Four small motors turn the functions of a surgical tool. They ride on a carriage that pushes the tool in and out, and this frame holds them.

Datum: incision, carriage drawn back; x up the tool shaft, y forward.
- Slide: front face y = −45; M4 threads at x = 419 and 432, z = −7.
- Motors: ø16 by 52, front faces at x = 479, pilots ø8, axes at y = −9 and −28, z = ±15. Each has two M2 threads 13 mm apart along y.
- A tool adapter lies flat on x = 487, located by 3 mm pins, 4 mm proud, at y = −34 and −16, z = 0.
- Circuit board against x = 407: M2.5 at y = −35, z = ±20.
- Cover: 55 mm wide inside; M3 from each side at x = 440, y = −42. Its shaft channel, 13.6 wide, passes along the axis.
- Up to 120 N along the shaft.
- Needed: 160 a year.

The push on the tool acts 45 mm in front of the slide, so the frame is an angle: a 6 mm back plate on the slide and an 8 mm top plate for the motors. Milling both from one 6061-T6 block keeps the motor pilots and adapter pins true to the slide.

The back plate is the weaker of the two. Just above the slide it bends under 120 × 42 = 5,040 Nmm, which is about 15 MPa across its 54.6 by 6 mm.

The adapter needs a flat face, so the M2 heads lie in two troughs 3 mm deep that run out at the front edge. They leave 5 mm under the heads. A notch 16.6 mm wide clears the shaft channel by 1.5 mm each side.

A lip at the lower end takes the circuit board. The cover's screws go into the edges of the back plate, which saves separate lugs inside the 55 mm. The frame is 54.6 mm wide, which gives the cover 0.2 mm of play on each side. At the full 55 mm it would have none, and might jam.

The model, in FreeCAD:

```python
"""Carriage frame."""

import FreeCAD as App
import Part
from FreeCAD import Vector

XP = Vector(1, 0, 0)
XN = Vector(-1, 0, 0)
YP = Vector(0, 1, 0)
UP = Vector(0, 0, 1)
DOWN = Vector(0, 0, -1)
PITCH = {2.5: 0.45, 3: 0.5}
CLEARANCE = {2: 2.4, 4: 4.5}

BOARD_T = 1.6
SPAR_W = 60
SLIDER_X = 420
SLIDER_Z = -7
CARRIAGE_X = (392, 487)
CARRIAGE_BACK = -45
SPOOLS = [(-9, 15), (-9, -15), (-28, 15), (-28, -15)]  # roll, wrist and two jaws
MOTOR_PILOT = 8


def notch(x0, x1, y0, half_width, r, z=0):
    """A slot through the plate, open at its top, with its two bottom corners rounded."""
    box = Part.makeBox(x1 - x0, 20 - y0, 2 * half_width, Vector(x0, y0, z - half_width))
    edges = [e for e in box.Edges if e.BoundBox.YMax < y0 + 0.01 and e.BoundBox.ZLength < 0.01]
    return box.makeFillet(r, edges)


def rod(d, start, end, at, way):
    """A cylinder from start to end along way."""
    return Part.makeCylinder(d / 2, end - start, at + way * start, way)


def tapped(m, length, seat, way):
    """A tapped hole, which runs past the screw's tip."""
    return rod(m, -length - round(3.5 * PITCH[m] + 0.4, 1), 0, seat, way)


top, half = CARRIAGE_X[1], SPAR_W / 2 - 2.7  # the cover's wall is 2.5, and has 0.2 of play on each side
outline = [(407, CARRIAGE_BACK), (top, CARRIAGE_BACK), (top, 3), (top - 8, 3),
           (top - 8, CARRIAGE_BACK + 6), (412, CARRIAGE_BACK + 6), (412, -31), (407, -31)]
points = [Vector(x, y, -half) for x, y in outline]
frame = Part.Face(Part.makePolygon(points + points[:1])).extrude(Vector(0, 0, 2 * half))

cuts = [notch(top - 8, top, -8.3, 8.3, 8)]

# the screws' heads lie in a trough
lowest = min(y for y, z in SPOOLS)
for z in (-15, 15):
    cuts.append(notch(top - 3, top, lowest - 10, MOTOR_PILOT / 2 + 1.3, 5.2, z))

for y, z in SPOOLS:
    cuts.append(rod(MOTOR_PILOT, -8, 0, Vector(top, y, z), XP))
    for dy in (-6.5, 6.5):
        cuts.append(rod(CLEARANCE[2], -8, 0, Vector(top - 3, y + dy, z), XP))

# Carriage bolts, M4 countersunk
for x in (SLIDER_X - 1, SLIDER_X + 12):
    seat = Vector(x, CARRIAGE_BACK + 6, SLIDER_Z)
    cuts.append(rod(CLEARANCE[4], -16, 0, seat, YP))
    head = 2.24 * 4 / 2
    cuts.append(Part.makeCone(head, 2, head - 2, seat, -YP))

# Board bolts, M2.5
for z in (-20, 20):
    cuts.append(tapped(2.5, 6, Vector(407 - BOARD_T, -35, z), XN))

# Cover bolts, M3
cuts.append(tapped(3, 8, Vector(440, CARRIAGE_BACK + 3.2, SPAR_W / 2), UP))
cuts.append(tapped(3, 8, Vector(440, CARRIAGE_BACK + 3.2, -SPAR_W / 2), DOWN))

# Holes for dowel pins, which run past both of their ends
for y in (-34, -16):
    cuts.append(rod(3, -1.2, 8 + 1.2, Vector(top - 4, y, 0), XP))

for tool in cuts:
    frame = frame.cut(tool)

result = frame.removeSplitter()
Part.show(result)
```
